On each side of each lane of a robot's deck stands a post that carries a swinging retaining arm and its sensors. From the deck and the post's centreline, the arm turns at 155 mm on a 10 mm sleeve that enters the front by 13 mm, and a 22 mm gear motor sits behind with a 12 mm pilot, 2 mm high, and two M2.5 threads 17 mm apart; a light sensor on the front at 94 mm has M3 screws 25.4 mm apart and an M8 socket, 8 mm thick and 18 mm long, that passes back through the post, and a second sensor lies on top, 170 mm up, with M3 screws 15 mm apart. The deck is screwed up into it by M4 screws, carriers pass 16 mm from the centreline, and a guide rail begins 18 mm behind the front face. A carrier can push the arm forward with 75 N; 200 a year.

A push of 75 N at 155 mm gives 11.6 N m at the foot. A bar 24 x 16 mm, less its two M4 threads, sees 11 MPa there, so the neighbours set the size, not strength: 24 mm keeps 4 mm off the carrier's path and 16 mm leaves 2 mm to the guide rail.

That is not a usual stock section, so the post is milled from 6061 flat bar 30 x 20 mm, with its foot square to its faces, drilled, reamed and tapped, then anodised. The sleeve's bore is reamed from the front with a small lead-in, and the motor's pilot sits 2.5 mm deep at the back on the same axis.

The motor's screws come from the front with heads sunk 3.5 mm, clear of the moving arm. The light sensor's socket passes a 9 mm hole, opened to 14 mm at the back for the plug's coupling nut. Two M4 threads, 14 mm apart and 12 mm deep, hold the foot.

The model, in build123d:

```python
"""Arm post. y = 0 is its front face."""

from build123d import *

ARM_Z = 155
SLEEVE_D = 10
ARM_POST_W = 24
ARM_POST_T = 16
ARM_POST_H = 170
ARM_POST_SCREWS = 14
ARM_MOTOR_PCD = 17
BARRIER_Z = 94
BARRIER_SCREWS = 25.4
ARM_SENSOR_SCREWS = 15
CLEAR = {2.5: 2.9, 3: 3.4, 4: 4.5, 5: 5.5, 6: 6.6, 8: 9, 10: 11}  # ISO 273, medium
PITCH = {2.5: 0.45, 3: 0.5, 4: 0.7, 5: 0.8, 6: 1, 8: 1.25, 10: 1.5}  # ISO 261, coarse
UP = (0, 0, 1)
DOWN = (0, 0, -1)
RIGHT = (1, 0, 0)
BACK = (0, 1, 0)
FRONT = (0, -1, 0)
SIDES = (-1, 1)
CUT = Mode.SUBTRACT
STANDING = (Align.CENTER, Align.CENTER, Align.MIN)


def seat(point, way=UP, across=None):
    """A place whose z points along way."""
    across = across or next(axis for axis, part in zip((RIGHT, BACK, UP), way) if abs(part) < 1e-6)
    return Plane(origin=point, x_dir=across, z_dir=way).location


def block(x0, x1, y0, y1, z0, z1, mode=Mode.ADD):
    with Locations(((x0 + x1) / 2, (y0 + y1) / 2, (z0 + z1) / 2)):
        Box(abs(x1 - x0), abs(y1 - y0), abs(z1 - z0), mode=mode)


def bosses(d, length, points, way=UP, mode=Mode.ADD):
    with Locations(*[seat(p, way) for p in points]):
        Cylinder(d / 2, length, align=STANDING, mode=mode)


def holes(d, depth, points, way=UP):
    bosses(d, depth, points, way, CUT)


def tapped(size, depth, points, way=UP):
    """Blind threads, drilled three pitches deeper."""
    holes(size, depth, points, way)
    holes(size - PITCH[size], depth + 3 * PITCH[size], points, way)


def lead_in(d, points, way, size=0.5):
    with Locations(*[seat(p, way) for p in points]):
        Cone(d / 2 + size, d / 2, size, align=STANDING, mode=CUT)


motor_screws = [(0, 0, ARM_Z + s * ARM_MOTOR_PCD / 2) for s in SIDES]
with BuildPart() as post:
    block(-ARM_POST_W / 2, ARM_POST_W / 2, 0, ARM_POST_T, 0, ARM_POST_H)
    holes(SLEEVE_D, ARM_POST_T, [(0, 0, ARM_Z)], BACK)
    lead_in(SLEEVE_D, [(0, 0, ARM_Z)], BACK, 0.3)
    holes(12, 2.5, [(0, ARM_POST_T, ARM_Z)], FRONT)  # the motor's pilot
    holes(CLEAR[2.5], ARM_POST_T, motor_screws, BACK)
    holes(4.8, 3.5, motor_screws, BACK)
    holes(CLEAR[8], ARM_POST_T, [(0, 0, BARRIER_Z)], BACK)  # the light sensor's M8 socket
    holes(14, 8, [(0, ARM_POST_T, BARRIER_Z)], FRONT)  # room for its plug's coupling nut
    tapped(3, 6, [(s * ARM_SENSOR_SCREWS / 2, ARM_POST_T / 2, ARM_POST_H) for s in SIDES], DOWN)
    tapped(3, 7, [(0, 0, BARRIER_Z + s * BARRIER_SCREWS / 2) for s in SIDES], BACK)
    tapped(4, 12, [(s * ARM_POST_SCREWS / 2, ARM_POST_T / 2, 0) for s in SIDES])

result = post.part
```
